This is one of the two legs of a lower wishbone on a 3 t off-road vehicle. Take the middle of the pivot axis as datum, x along the axis and y outward. The leg starts at a steel eye, 50 mm high and 40 mm wide, whose face is at x 250, y 25. It ends on the inner edge of a 51 mm thick steel tip at x 31, y 431; that tip is canted 12 degrees upward and reaches to x 52. The ball joint lies at x 0, y 481, and 31 mm above the legs' middle plane. Hard braking loads the ball with 16.5 kN along x, and both eyes hold in both directions. No spring acts on this arm. Stones and mud hit it. Yearly need: 20.

A straight line from eye to tip runs at 28.3 degrees to y and passes within 10 mm of the ball in plan, so in that plane the leg works mainly in tension and compression. Half of 16.5 kN divided by sin 28.3 gives 17.4 kN. The ball's height above the legs adds a twist of 0.51 kN·m, which bends the leg upright.

Rectangular tube, 50 x 30 x 4 mm in S355, stands with its long side upright for that bending. The direct stress is 32 MPa and the bending adds about 70. The 50 mm height matches the eye. Cut at the angle, the 30 mm width covers 34 mm, which leaves 3 mm for a weld on each side of the 40 mm eye.

Sawing is all the forming it needs: 461 mm on the middle line, both ends mitred 28.3 degrees. The outer end is also tilted 13.6 degrees, so that it lies flat on the canted tip.

The part in CadQuery (millimetres):

```python
"""Wishbone leg, drawn along its own x from the middle of the eye's face; y points down and z toward the other leg."""

import math
import cadquery as cq

TUBE = 50
WALL = 4
TUBE_R = 6
LOW_Z = 455
PIVOT_Y, PIVOT_SPAN, UPPER_Z = 315, 250, 755
PIVOTS = {"lower": (PIVOT_Y, LOW_Z), "upper": (PIVOT_Y, UPPER_Z)}  # y and z
BALLS = {"lower": (780, 330), "upper": (700, 700)}
BALL_OFFSET = 20
LEG = (30, 50)
TIP_BACK = 55
TIP_W = 104
TIP_CANT = {"lower": 12, "upper": 0}  # the lower tip turns up, so that its ball joint stays within its 25 degrees at full droop


def sin(degrees):
    return math.sin(math.radians(degrees))


def cos(degrees):
    return math.cos(math.radians(degrees))


def tan(degrees):
    return math.tan(math.radians(degrees))


def facing(point, normal):
    return cq.Workplane(cq.Plane(origin=point, normal=normal))


def box_tube(x0, x1, w=TUBE, h=TUBE, wall=WALL, r=TUBE_R, mitres=(0, 0), skew=0):
    """A box section along x; a mitre moves its end along x by tan(mitre) times z, and the skew its far end by tan(skew) times y."""
    start = cq.Workplane("YZ", origin=(x0 - h, 0, 0))
    length = x1 - x0 + 2 * h
    outer = start.rect(w, h).extrude(length).edges("|X").fillet(r)
    inner = start.rect(w - 2 * wall, h - 2 * wall).extrude(length).edges("|X").fillet(r - wall)
    near_waste = facing((x0, 0, 0), (1, 0, -tan(mitres[0]))).rect(4 * w, 4 * w).extrude(-4 * h)
    far_waste = facing((x1, 0, 0), (1, -tan(skew), -tan(mitres[1]))).rect(4 * w, 4 * w).extrude(4 * h)
    return outer.cut(inner).cut(near_waste).cut(far_waste)


SWING_R = {arm: math.dist(PIVOTS[arm], BALLS[arm]) for arm in BALLS}
BALL_RISE = {arm: BALL_OFFSET * cos(cant) + TIP_BACK * sin(cant) for arm, cant in TIP_CANT.items()}
WISHBONE = {arm: math.sqrt(r**2 - BALL_RISE[arm]**2) for arm, r in SWING_R.items()}
LEG_FROM, LEG_TO = (PIVOT_SPAN, TUBE / 2), {arm: (TIP_W / 2 - 21, WISHBONE[arm] + BALL_OFFSET * sin(cant) - TIP_BACK * cos(cant)) for arm, cant in TIP_CANT.items()}
LEG_L = {arm: math.dist(LEG_FROM, to) for arm, to in LEG_TO.items()}
LEG_ANGLE = {arm: math.degrees(math.atan2(LEG_FROM[0] - x, y - LEG_FROM[1])) for arm, (x, y) in LEG_TO.items()}
LEG_SKEW = {arm: math.degrees(math.atan(tan(cant) / cos(LEG_ANGLE[arm]))) for arm, cant in TIP_CANT.items()}
arm = "lower"
hand = 1

result = box_tube(0, LEG_L[arm], LEG[1], LEG[0], mitres=(LEG_ANGLE[arm], LEG_ANGLE[arm]), skew=hand * LEG_SKEW[arm])
```
